The free end of a granulator's rotor shaft needs a closure that keeps grease in, dust and fingers out, and the bearing in its housing. All depths are from the housing's outer face, which is 132 mm in diameter, has a 90 mm bore and carries four M8 threads on an 80 mm square. The bearing's 90 mm outer ring lies 1.5 mm inside that face and may float out until it is flush, but no further; the 50 mm shaft stands 5 mm out and moves 1.5 mm either way with the bearing, as does a circlip 60.4 mm across. There is no steady load, and 300 are needed each year.

Round, flat and lightly loaded, this is a disc turned from S235, 10 mm thick and 132 mm in diameter to match the housing.

The recess does two jobs. It is 7 mm deep, because the shaft's end can come 5 + 1.5 = 6.5 mm out of the housing, which leaves 0.5 mm. It is 80 mm wide, which clears the circlip and still leaves a flat ring between 80 and 90 mm. The bearing's outer ring comes to rest on this ring when it has floated flush, so no separate stop is needed. A recess as wide as the 90 mm bore would leave the ring without a stop.

The floor behind the recess is 3 mm thick. Four 9 mm holes take the M8 screws. The outer edge, which hands can touch, has a 1.5 mm chamfer.

CAD program (CadQuery, mm):

```python
"""Blind cap."""

import cadquery as cq

CLEAR = {4: 4.5, 5: 5.5, 6: 6.6, 8: 9, 10: 11}
EDGE = 0.5
WIDE_LEAD_IN = 1.5
BOSS_D = 132
CAP_T = 10
CAP_PITCH = 80
CAP_RECESS = 7
SEAL_D = 80


def bearing_cap():
    return (
        cq.Workplane("XY")
        .circle(BOSS_D / 2)
        .extrude(CAP_T)
        .faces(">Z")
        .edges()
        .chamfer(WIDE_LEAD_IN)
        .faces("<Z")
        .edges()
        .chamfer(EDGE)
        .faces(">Z")
        .workplane(origin=(0, 0, CAP_T))
        .rarray(CAP_PITCH, CAP_PITCH, 2, 2)
        .hole(CLEAR[8])
    )


cap = (
    bearing_cap()
    .faces("<Z")
    .workplane(origin=(0, 0, 0))
    .hole(SEAL_D, CAP_RECESS)
)

result = cap
```
